- Joins the two side beams of a small tracked robot and carries two lengthwise beams on top.
- Datum: the centre of the part; x across the robot, y along it, z up.
- The side beams' inner faces stand at x = ±48 mm. Each has two seats at y = ±8, z = 0, 6.5 mm across and 2 mm deep, around 4.2 mm holes for M4 screws from outside. One seat of each pair is 0.6 mm longer along y.
- The lengthwise beams are bolted down from above with M4 screws at x = ±24, y = ±8. Their undersides must lie above z = 4.5, where a gearbox passes.
- Worst load: one side's 6.5 N on a single wheel, 72 mm from the datum along y. The side beams must stay parallel.
- Other parts of the set use 4.2 mm holes on an 8 mm grid.
- Indoor use, often dismantled. 2,000 a year.

The part must stop each side beam from pitching. 6.5 N at 72 mm puts 6.5 x 80 / 16 = 33 N on the nearer joint. Tight screws hold that by friction, but their clearance holes would let the beams be set out of parallel, so each end has two spigots of 6.47 mm that fit the 6.5 mm seats. They are 1.5 mm high, so they don't bottom in the 2 mm seats and the end face bears on the beam.

Flat 6061-T6 bar, 25 x 10 mm, needs only sawing to length before the ends are milled. Its top lies at z = 5, which is 0.5 mm above the gearbox. The 25 mm width leaves 2.5 mm beside the M4 threads at y = ±8.

The end holes run through the spigots, 12 mm deep with 9 mm of thread, and stop 11.5 mm short of the bolt holes at x = ±24. Six 4.2 mm holes in the middle continue the grid.

CAD program (CadQuery, mm):

```python
"""Cross beam."""

import cadquery as cq

GRID = 8
GRID_HOLE = 4.2
M4 = 4
BEAM_PITCH = 2 * GRID
CROSS_LEN = 96
CROSS_W, CROSS_T = 25, 10  # stock flat bar, thick enough to carry the flat beams clear of the front gearbox
END_CORE, END_DEPTH, END_THREAD = 3.3, 12, 9  # the tapped holes in its ends
SEAT_D = 6.5
SPIGOT_D, SPIGOT_H = SEAT_D - 0.03, 1.5  # two on each end of the cross beam set a side beam square
FLAT_X = 32
BOLT_X = FLAT_X - GRID
LEAD_IN = 0.3


def beam_columns(length):
    """Where the rows of three holes stand along a beam."""
    return [-length / 2 + GRID + i * BEAM_PITCH for i in range(length // BEAM_PITCH)]


def beam_holes(length):
    return [(x, y) for x in beam_columns(length) for y in (-GRID, 0, GRID)]


CROSS_TAPS = [(side * BOLT_X, y) for side in (-1, 1) for y in (-GRID, GRID)]
CROSS_HOLES = [(x, y) for x, y in beam_holes(CROSS_LEN) if abs(x) < BOLT_X]
END_POINTS = [(-GRID, 0), (GRID, 0)]

ends = [
    cq.Workplane(cq.Plane(origin=(end * CROSS_LEN / 2, 0, 0), xDir=(0, 1, 0), normal=(end, 0, 0)))
    for end in (-1, 1)
]
beam = cq.Workplane("XY").box(CROSS_LEN, CROSS_W, CROSS_T)
for end in ends:
    beam = beam.union(end.pushPoints(END_POINTS).circle(SPIGOT_D / 2).extrude(SPIGOT_H))
beam = beam.faces("<X or >X").edges().chamfer(LEAD_IN)
for end in ends:
    beam = (
        beam.copyWorkplane(end.workplane(offset=SPIGOT_H))
        .pushPoints(END_POINTS)
        .hole(END_CORE, END_DEPTH)
        .pushPoints(END_POINTS)
        .hole(M4, END_THREAD)
    )

result = (
    beam.copyWorkplane(cq.Workplane("XY", origin=(0, 0, CROSS_T / 2)))
    .pushPoints(CROSS_TAPS)
    .hole(M4)
    .pushPoints(CROSS_HOLES)
    .hole(GRID_HOLE)
)
```
